Background: a toy rover's deck and flanks are built up in thin layers that a child stacks and pulls apart.

This piece is a base layer, two grid steps wide and six long.

- Grid 8.0 mm; layer height 3.2 mm.
- Below: studs 4.88 mm across and 1.7 mm high. On the deck it sits on all twelve. On the flank it hangs upright on only two, 32 mm apart in one row.
- Above: the next layer attaches at any of the twelve grid points by the same stud size.
- Other pieces may sit directly beside it on the grid.
- Indoor use, with repeated fitting by hand.
- Tools can hold 0.02 mm.
- Four are needed per robot, 200,000 a year.

Hanging on two studs is the hard case, so every stud position has to grip by itself. The underside is a recess of 44.8 × 12.8 mm with five tubes down the middle. A stud is caught between the side wall and the tubes, about 0.06 mm tight in a space of about 4.82 mm, measured where the tapered tubes touch it. The recess is 2.0 mm deep, so a 1.7 mm stud never holds the plate off its seat.

Outside it measures 47.8 × 15.8 mm, which leaves 0.2 mm to a neighbour. The walls are 1.5 mm and the roof 1.2 mm. The tubes are bored to 4.6 mm, because solid posts 6.5 mm thick would sink and lose their fit.

It is injection moulded in ABS, which is stiff enough to keep the grip over many fittings. The shallow walls need no draft; only the tubes taper slightly.

CAD program (CadQuery, mm):

```python
"""Plate 2x6."""

import math
import cadquery as cq

GRID, GAP = 8, 0.2
PLATE_H = 3.2
ROOF = 1.2
STUD_D = 4.88
STUD_H = 1.7
SOCKET, SOCKET_H = 4.8, 2.0
TUBE_D, TUBE_BORE = 6.5, 4.6  # under plates and bricks
LEAD_IN = 0.3
DRAFT = 0.6
SLOPE = math.tan(math.radians(DRAFT))
LONG, WIDE = 6, 2

# A plate, long studs along x; studs grip between its walls and its tubes
plate = (
    cq.Workplane("XY")
    .box(LONG * GRID - GAP, WIDE * GRID - GAP, PLATE_H, centered=(True, True, False))
    .faces(">Z")
    .workplane(origin=(0, 0, PLATE_H))
    .rarray(GRID, GRID, LONG, WIDE)
    .circle(STUD_D / 2)
    .extrude(STUD_H)
    .faces(">Z")
    .edges()
    .chamfer(LEAD_IN)
)

underside = cq.Workplane("XY").box(
    LONG * GRID - GRID + SOCKET,
    WIDE * GRID - GRID + SOCKET,
    PLATE_H - ROOF,
    centered=(True, True, False),
)

# The tube narrows toward its open end, its bore toward the roof
tube = (
    cq.Workplane("XZ")
    .polyline(
        [
            (TUBE_BORE / 2, 0),
            (TUBE_D / 2 - SLOPE * SOCKET_H, 0),
            (TUBE_D / 2, SOCKET_H),
            (TUBE_BORE / 2 - SLOPE * SOCKET_H, SOCKET_H),
        ]
    )
    .close()
    .revolve(360, (0, 0, 0), (0, 1, 0))
)
tubes = (
    cq.Workplane("XY")
    .rarray(GRID, GRID, LONG - 1, WIDE - 1)
    .eachpoint(lambda loc: tube.val().moved(loc))
)

result = plate.cut(underside).union(tubes)
```
